We need the left half of a prosthetic foot's soft body, 100 a year. It is worn in a shoe, 250 x 85 mm inside, in the wet.

Datum: x forward from the shin's axis, z up from the floor, y = 0 at the joint.

- Keel, shut between the halves; side corners as x/z/radius: -45/3.6/1.5, -20/3/40, 14/13.2/40, 46.5/16/22, 62.5/8.4/40, 108/2.6/60, 124/2.6/40, 132/4/1.5, 132/9/1.5, 104/12/30, 78/20.2/20, 63/22.5/10, 54.5/39.5/14, 34.5/32.7/12, 18/40/6.5, 18/75.3/0, 13/76/0, 13/33.5/6.5, -13/33.5/6.5, -13/76/0, -18/75.3/0, -18/41.5/8, -26/32/10, -30/12/8, -45/8.5/1.5. It is 36 wide, growing at 45° to 64 below the line -41/18/20, 10/39/40, 160/39/0 and ahead of x = -41.
- Ankle core: needs room 26 long and 28 wide above z = 32.5; it has a 10 mm cross hole at 0/38.5.
- Right half: M3 nuts 10.5 from the joint, at x/z -55/14, -34/25.5, 0/38.5, 37/38, 46.5/11, 66/27, 105.5/16, 158.5/15.

The ankle's block and bolts start at z = 48.5. A step puts 1,154 N on x = 113.

The half must cushion the keel, grip it and survive being walked on, so I mould it in TPU. The mould opens across the foot, and the top face falls by 1 degree toward the outside so that it draws. Only the top has draft as drawn: the sole, ribs, bosses and keel's seat run parallel to the pull for over 30 mm and would drag. They need half a degree before the mould is cut. Ribs and bosses keep their size at the joint; the seat keeps its size at the deep end and opens by 0.3 mm a side toward the joint, which leaves 2.2 mm of sole under the ball.

A solid half would be heavy and slow to cool. I core it from the joint plane, leaving walls of 2.8 mm and five cross ribs of 2.4. Bosses of 9.6 mm carry six of the screws; the other two pass through the solid tips of heel and toe. The boss at the ankle reaches through the core's cross hole.

Water that seeps in at the ankle has no drain from the six rooms between the ribs. For use in the wet, each room needs a 3 mm hole through its outer side wall, at the lowest part of its floor, before the mould is cut. In the ankle's room the keel's edge would shut such a hole, so it goes just above that edge, at x/z -19.5/14. The room ahead of it needs a second hole at 39/12, for the water that the boss at 46.5/11 holds back under the keel. The model still lacks all these drain holes.

Round pockets of 6.1 mm take M3 cap heads, seated 10.5 mm from the joint like the nuts opposite. An M3 x 25 screw then spans the 21 mm between the seats and fills its nut.

As drawn, the keel's seat has 0.1 mm of play all round, and under the ball 2.5 mm of sole remains below the blade. The seat's draft makes that 0.4 mm of play at the joint and 2.2 mm of sole. The foot comes out 224.5 long and 74 wide over both halves, 44 high at the ankle.

The part in build123d (millimetres):

```python
"""Left foot half."""

from functools import cache
from math import cos, hypot, radians, sqrt, tan
from build123d import *

CLEARANCE_HOLE = {3: 3.4, 4: 4.5, 5: 5.5}  # ISO 273, medium
NUT = {3: (5.5, 2.4), 5: (8, 4.7)}  # ISO 4032: across flats, height
CAP_HEAD = {3: (5.5, 3, 2.5), 4: (7, 4, 3)}  # ISO 4762: across, height, key
SLIDE_PLAY = 0.3  # a side, round the screw heads
PUSH_PLAY = 0.2  # a side, halved at the mouths of the nut pockets
FOOT_ROWS = [
    (-61, 10, 6, 11, 15, 19), (-59.5, 17, 12, 7, 17, 22), (-55, 24, 18, 3, 20, 26), (-48, 29.5, 23, 0.8, 24, 31),
    (-38, 33, 24, 0, 27, 37), (-27, 34.5, 20, 0, 25.5, 42.5), (-19, 34.5, 19.5, 0.5, 25, 44), (-10, 34.5, 19.5, 2.5, 26, 44),
    (8, 34.5, 19.5, 8.5, 33, 44), (23, 34.5, 19.5, 10.3, 34, 44), (37, 34.8, 20.5, 8, 30.5, 43.6), (46, 35, 23, 6.5, 25.5, 42),
    (56, 35.5, 27, 5.8, 25, 39), (68, 36.5, 33, 5, 26, 34), (80, 37, 33.5, 3.8, 22, 28.5), (92, 37, 33.5, 2.2, 18, 24),
    (104, 37, 33.5, 0.6, 15.5, 21), (113, 37, 33, 0, 14, 19), (124, 36, 32, 0, 13, 17.5), (140, 33, 29, 3, 15, 19.5),
    (155, 27.5, 23, 7, 18.5, 23), (160.5, 24.5, 21, 9, 17, 20.5), (163.5, 20, 17.5, 12, 15.3, 17),
]
FOOT_TOP = 44
FOOT_BLENDS = (5.5, 2, 4.5)  # sole edge, crease, top edge
FOOT_DRAFT = 1
FOOT_WALL, FOOT_RIB = 2.8, 2.4
FOOT_ROOM = (-50, 153)
FOOT_RIBS = (-22.5, 24, 84, 120, 137)
FOOT_SCREWS = [(-34, 25.5), (0, 38.5), (37, 38), (46.5, 11), (66, 27), (105.5, 16), (158.5, 15),
               (-55, 14)]
FOOT_SCREW_SEAT = 10.5
FOOT_BOSS_R = 4.8
FOOT_NUT_GRIP = 0.1  # a side: the floor of its pocket pinches each nut
ANKLE_PIVOT, ANKLE_RANGE = 101, 7.9  # height about which the core rocks, and its angle each way to the stop, which no step reaches
BLOCK_T = 26
NECK_W = 28
UPRIGHT_T = 5
UPRIGHT_W = 36
UPRIGHT_X = BLOCK_T / 2 + UPRIGHT_T
KEEL_UNDER = [(-45, 3.6, 1.5), (-20, 3, 40), (14, 13.2, 40), (46.5, 16, 22), (62.5, 8.4, 40), (108, 2.6, 60), (124, 2.6, 40), (132, 4, 1.5)]
KEEL_TOE_TOP = [(132, 9, 1.5), (104, 12, 30), (78, 20.2, 20), (63, 22.5, 10), (54.5, 39.5, 14), (34.5, 32.7, 12), (UPRIGHT_X, 40, 6.5)]
KEEL_SADDLE = (33.5, 6.5)  # between the uprights: height, radius
KEEL_HEEL_TOP = [(-UPRIGHT_X, 41.5, 8), (-26, 32, 10), (-30, 12, 8), (-45, 8.5, 1.5)]
KEEL_W, KEEL_SHOULDER = 64, [(-41, 18, 20), (10, 39, 40)]  # from this line it widens at 45 degrees from the width of its uprights
KEEL_STEP = (KEEL_W - UPRIGHT_W) / 2
KEEL_PLAY = 0.1
INNER_Z = 78


def between(table, at):
    """The value of a table of (place, value) at that place."""
    k = min(max(sum(row[0] <= at for row in table) - 1, 0), len(table) - 2)
    (a, u), (b, v) = table[k], table[k + 1]
    return u + (v - u) * min(max((at - a) / (b - a), 0), 1)


def even(rows, count):
    """Rows at even steps, on curves that pass through the given ones and never overshoot them."""
    steps = [hypot(b[0] - a[0], max(abs(v - u) for u, v in zip(a[1:], b[1:]))) for a, b in zip(rows, rows[1:])]
    rates = [[(v - u) / h for u, v in zip(a, b)] for a, b, h in zip(rows, rows[1:], steps)]
    slopes = [rates[0], *([2 * p * q / (p + q) if p * q > 0 else 0 for p, q in zip(a, b)] for a, b in zip(rates, rates[1:])), rates[-1]]
    out = []
    for i in range(count):
        s, k = i * sum(steps) / (count - 1), 0
        while k < len(steps) - 1 and s > steps[k]:
            s, k = s - steps[k], k + 1
        t, h = s / steps[k], steps[k]
        out.append([(1 + 2 * t) * (1 - t) ** 2 * a + t * (1 - t) ** 2 * h * p + t * t * (3 - 2 * t) * b + t * t * (t - 1) * h * q
                    for a, b, p, q in zip(rows[k], rows[k + 1], slopes[k], slopes[k + 1])])
    return out


def hexagon(flats):
    """The corner radius of a hexagon."""
    return flats / sqrt(3)


def rounded_outline(corners):
    """A sketch through corners (u, v, radius)."""
    with BuildSketch(mode=Mode.PRIVATE) as outline:
        Polygon(*[corner[:2] for corner in corners], align=None)
        for u, v, radius in corners:
            if radius:
                fillet(outline.vertices().sort_by_distance((u, v, 0))[0], radius)
    return outline.sketch


def foot_section(x, half, top_half, sole, crease, top, blends):
    """Half a section: flat sole, side wall, shoulder and top, with blended corners. It reaches 2 past the middle."""
    edge_top = top - top_half * tan(radians(FOOT_DRAFT))
    corners = [Vector(x, y, z) for y, z in ((-2, sole), (half, sole), (half, crease), (top_half, edge_top), (-2, top))]
    edges, last = [], corners[0]
    for before, corner, after, blend in zip(corners, corners[1:], corners[2:], blends):
        start, end = (corner + (p - corner).normalized() * min(blend, 0.45 * (p - corner).length) for p in (before, after))
        edges += [Edge.make_line(last, start), Edge.make_bezier(start, corner, end)]
        last = end
    return Face(Wire([*edges, Edge.make_line(last, corners[-1]), Edge.make_line(corners[-1], corners[0])]))


@cache
def foot_skin():
    with BuildPart() as skin:
        loft([foot_section(*row, FOOT_BLENDS) for row in even(FOOT_ROWS, 44)])
    return skin.part


@cache
def foot_room():
    """The cored inside of a foot half, between its ribs and screw bosses."""
    rows = []
    for x, half, top_half, sole, crease, top in FOOT_ROWS[2:-2]:
        low, high = sole + FOOT_WALL, top - FOOT_WALL
        rows.append((x, half - FOOT_WALL, min(top_half - FOOT_WALL / 2, half - FOOT_WALL - 2), low, min(crease - FOOT_WALL / 2, high - 2.5), high))
    ends = [FOOT_ROOM[0] - FOOT_RIB / 2, *FOOT_RIBS, FOOT_ROOM[1] + FOOT_RIB / 2]
    with BuildPart() as room:
        loft([foot_section(*row, (2.5, 2.5, 2.5)) for row in even(rows, 18)])
        with BuildSketch(Plane.XZ.offset(1)):
            for start, end in zip(ends, ends[1:]):
                with Locations(((start + end) / 2, FOOT_TOP / 2)):
                    Rectangle(end - start - FOOT_RIB, FOOT_TOP)
            for x, z in FOOT_SCREWS[:-2]:
                way = 1 if z > between([corner[:2] for corner in KEEL_UNDER], x) else -1
                free = between([(row[0], row[-1]) for row in rows], x) - z > FOOT_BOSS_R + FOOT_RIB and way > 0
                with Locations((x, z)):
                    Circle(FOOT_BOSS_R, mode=Mode.SUBTRACT)
                with Locations((x, z + way * FOOT_TOP / 2)):  # a boss merges with the wall, or stands on a rib
                    Rectangle(FOOT_RIB if free else 2 * FOOT_BOSS_R - 1, FOOT_TOP, mode=Mode.SUBTRACT)
        extrude(amount=-45, mode=Mode.INTERSECT)
    return room.part


def stop_height(x):
    """The tops of the keel's uprights slope as the underside of the shin above them does at the ankle's stop, so that the two meet flat."""
    return ANKLE_PIVOT + (INNER_Z - ANKLE_PIVOT) / cos(radians(ANKLE_RANGE)) - abs(x) * tan(radians(ANKLE_RANGE))


def keel_profile():
    """The keel from the side: x, z."""
    front = [(UPRIGHT_X, stop_height(UPRIGHT_X), 0), (BLOCK_T / 2, stop_height(BLOCK_T / 2), 0), (BLOCK_T / 2, *KEEL_SADDLE)]
    return rounded_outline([*KEEL_UNDER, *KEEL_TOE_TOP, *front, *[(-x, z, r) for x, z, r in front[::-1]], *KEEL_HEEL_TOP])


def keel_shoulder():
    """The part of the keel's side that stands out beyond the uprights: x, z."""
    beyond, below = KEEL_UNDER[-1][0] + 2 * KEEL_STEP, -2 * KEEL_STEP
    return rounded_outline([*KEEL_SHOULDER[::-1], (KEEL_SHOULDER[0][0], below, 0), (beyond, below, 0), (beyond, KEEL_SHOULDER[-1][1], 0)])


@cache
def keel_blank(play=0.0):
    """Blades and uprights without rounds and holes; with play, their seat in the foot halves."""
    with BuildPart() as keel:
        with BuildSketch(Plane.XZ):
            add(keel_profile())
            if play:
                offset(amount=play)
        extrude(amount=KEEL_W / 2 + play, both=True)
        with BuildPart(mode=Mode.INTERSECT):
            with BuildSketch(Plane.XZ.offset(UPRIGHT_W / 2 + play)):
                add(keel_shoulder())
            extrude(amount=KEEL_STEP + 0.5, taper=45)
            mirror(about=Plane.XZ)
            Box(4 * KEEL_UNDER[-1][0], UPRIGHT_W + 2 * play, 4 * INNER_Z)
    return keel.part


@cache
def foot_seat():
    """The room that keel and ankle core take in the foot halves. The boss of one foot screw reaches through the core."""
    with BuildPart() as seat:
        with BuildSketch(Plane.XZ):
            with Locations((0, KEEL_SADDLE[0] - 1)):
                Rectangle(BLOCK_T, INNER_Z - KEEL_SADDLE[0], align=(Align.CENTER, Align.MIN))
            with Locations(FOOT_SCREWS[1]):
                Circle(FOOT_BOSS_R, mode=Mode.SUBTRACT)
        extrude(amount=NECK_W / 2 + KEEL_PLAY, both=True)
        add(keel_blank(KEEL_PLAY))
    return seat.part


def foot_pockets(nuts):
    """Pockets from the outside of a foot half: hexagons for ISO 4032 M3 nuts, or round ones for ISO 4762 M3 heads."""
    flats, height = NUT[3]
    with BuildPart() as pockets:
        if nuts:
            for x, z in FOOT_SCREWS:
                for depth, play in ((0, -FOOT_NUT_GRIP), (height, -FOOT_NUT_GRIP), (height + 1, PUSH_PLAY / 2), (30, PUSH_PLAY / 2)):
                    with BuildSketch(Plane.XZ.offset(-FOOT_SCREW_SEAT - depth)):
                        with Locations((x, z)):
                            RegularPolygon(hexagon(flats + 2 * play), 6, rotation=30)
                loft(ruled=True)
        else:
            with BuildSketch(Plane.XZ.offset(-FOOT_SCREW_SEAT)):
                with Locations(FOOT_SCREWS):
                    Circle(CAP_HEAD[3][0] / 2 + SLIDE_PLAY)
            extrude(amount=-30)
    return pockets.part


def foot_screw_holes():
    with BuildPart() as holes:
        with BuildSketch(Plane.XZ.offset(1)):
            with Locations(FOOT_SCREWS):
                Circle(CLEARANCE_HOLE[3] / 2)
        extrude(amount=-FOOT_SCREW_SEAT - 1)
    return holes.part


@cache
def foot_shell():
    with BuildPart() as shell:
        add(foot_skin())
        split(bisect_by=Plane.XZ, keep=Keep.BOTTOM)
        add(foot_room(), mode=Mode.SUBTRACT)
        add(foot_seat(), mode=Mode.SUBTRACT)
        add(foot_screw_holes(), mode=Mode.SUBTRACT)
    return shell.part


with BuildPart() as half:
    add(foot_shell())
    add(foot_pockets(nuts=False), mode=Mode.SUBTRACT)

result = half.part
```
